- Sits between a tap's round pedestal and the sink or worktop, centres on the pedestal and finishes the foot neatly over a 35 mm hole.
- Heights from the deck: the pedestal, 41 mm across, has its underside at 5 mm. A 38 mm register goes on down from it to 2 mm.
- A foam seal, 44.5 mm outside, 35 mm inside and 3 mm thick, lies on the deck under ring and register. It should end up 2 mm thick.
- A stud pulls the pedestal down with about 1.3 kN.
- Splashes, cleaners and wiping; bright finish to match the tap.
- 20,000 a year.

Everything here hangs on two heights: 5 mm to the pedestal and 2 mm for the squeezed seal.

The ring is turned from brass CW617N tube, polished and chromed. Its 38.2 mm bore slips over the 38 mm register. The pedestal then lands on a ring 1.4 mm wide, about 174 mm², so 1.3 kN gives 7.5 MPa, which is little for brass.

A recess underneath, 45 mm wide and 2 mm deep, holds the seal. Its ceiling is level with the register's end, so both press the foam evenly from 3 to 2 mm. Outside the recess a 2.5 mm wide foot meets the deck and sets that squeeze, however hard the stud pulls.

At 50 mm across, the ring covers the hole by 7.5 mm all round. The top outer edge has a 0.6 mm radius, for polishing and for the hand that wipes it.

CAD program (CadQuery, mm):

```python
"""Base ring."""

import cadquery as cq

PLAY = 0.2
REGISTER_D, REGISTER_H = 38, 3  # centres the base ring
BASE_D, BASE_H, BASE_EDGE = 50, 5, 0.6
BASE_GROOVE_D, BASE_GROOVE_H = 45, BASE_H - REGISTER_H


ring = (
    cq.Workplane("XY")
    .circle(BASE_D / 2)
    .extrude(BASE_H)
    .faces(">Z")
    .edges()
    .fillet(BASE_EDGE)
    .faces(">Z")
    .workplane()
    .hole(REGISTER_D + PLAY)
    .faces("<Z")
    .workplane()
    .hole(BASE_GROOVE_D, BASE_GROOVE_H)
)

result = ring
```
